This is the gripping layer of a robot claw's finger, held between two hard plates.

Two such fingers swing apart like scissors, each about its own pivot 12.5 mm from the claw's middle plane. Datum: pivot, u toward the tip with the claw closed, v away from the other finger; mm.

- Objects: up to 50 wide, 100 g, often smooth blocks.
- Closed, the two fingertips meet on the middle plane, v −12.5.
- Finger torque: up to 0.39 N m.
- Space between the plates: 5.
- Plates' gripping edge: v −10 from u 49 to 60, then a hollow through (27, −4) to (7.5, −4.5).
- A root spacer of 9.4 radius fills the same layer round the pivot.
- Clamping sleeves, 4.5 across, at (25.5, 1.8) and (48.5, −5.2).
- Indoor use by pupils. 1000 a year.

Smooth blocks call for friction, so the core is EPDM rubber, cut by laser from 5 mm sheet. It stands 2.5 mm proud of the plates along the grip and starts at u 10, just clear of the root spacer.

From u 49 to 60 the face is straight and meets the other finger when closed. That suits small things.

A 50 mm block held at u 49 opens each finger by about 29°, and straight faces would tend to squeeze it out. Behind the tip I therefore cut a hollow of about 72 mm radius, whose face turns 24° inward at u 49. Only about 5° of splay is left there. Deeper in the hollow the splay grows, so wide blocks are best held near the tip.

Ten ribs, 1.5 mm deep at a pitch of about 4, give the block's edges something to catch on. At u 49 the finger presses with 0.39 / 0.05 = 8 N. Two 4.5 holes take the sleeves.

CAD program (build123d, mm):

```python
"""Finger core. Rubber of 60 Shore A, 2.5 proud of the plates all along the grip; sleeves keep the screws from crushing it. A wide block
is pinched by a rib on each side and lies against the next, so that the splayed fingers don't squeeze it out."""

from build123d import *

MODULE = 2.5
TEETH = 10
PIVOT_Y = MODULE * TEETH / 2
CORE_T = 5
CORE_BACK = [(10, 6.7), (27, 8.8), (50, 0), (61.5, -7.5), (61.5, -PIVOT_Y), (49, -PIVOT_Y)]
CORE_HOLLOW = [(27, -6.5), (10, -6.7)]
RIBS, RIB_DEPTH, RIB_RAMP = 10, 1.5, 0.6  # in the rubber's hollow; the ramp is a share of the pitch
GRIP_AT = CORE_BACK[-1]
TIP_ROUND = 1.5
FINGER_SCREWS = [(25.5, 1.8), (48.5, -5.2)]
SLEEVE_D = 4.5


def blade_sketch(back, hollow):
    """A finger's outline: straight back, tip and grip, and a hollow arc from the grip to the root."""
    with BuildSketch() as blade:
        with BuildLine():
            Polyline(hollow[-1], *back)
            ThreePointArc(back[-1], *hollow)
        make_face()
        fillet(blade.vertices().group_by(Axis.X)[-1], TIP_ROUND)
    return blade.sketch


def rib_grooves():
    """The grooves between the ribs of a core's hollow, each with its long ramp toward the tip."""
    hollow = Edge.make_three_point_arc(GRIP_AT, *CORE_HOLLOW)
    with BuildSketch() as grooves:
        for k in range(RIBS):
            front, rear, deepest = hollow @ (k / RIBS), hollow @ ((k + 0.95) / RIBS), (k + RIB_RAMP) / RIBS
            inward = (hollow % deepest).cross(Vector(0, 0, 1)) * RIB_DEPTH
            Polygon(*[(p.X, p.Y) for p in (front, hollow @ deepest + inward, rear, hollow @ deepest - inward)], align=None)
    return grooves.sketch


with BuildPart() as core:
    with BuildSketch():
        add(blade_sketch(CORE_BACK, CORE_HOLLOW))
        add(rib_grooves(), mode=Mode.SUBTRACT)
        with Locations(*FINGER_SCREWS):
            Circle(SLEEVE_D / 2, mode=Mode.SUBTRACT)
    extrude(amount=CORE_T)

result = core.part
```
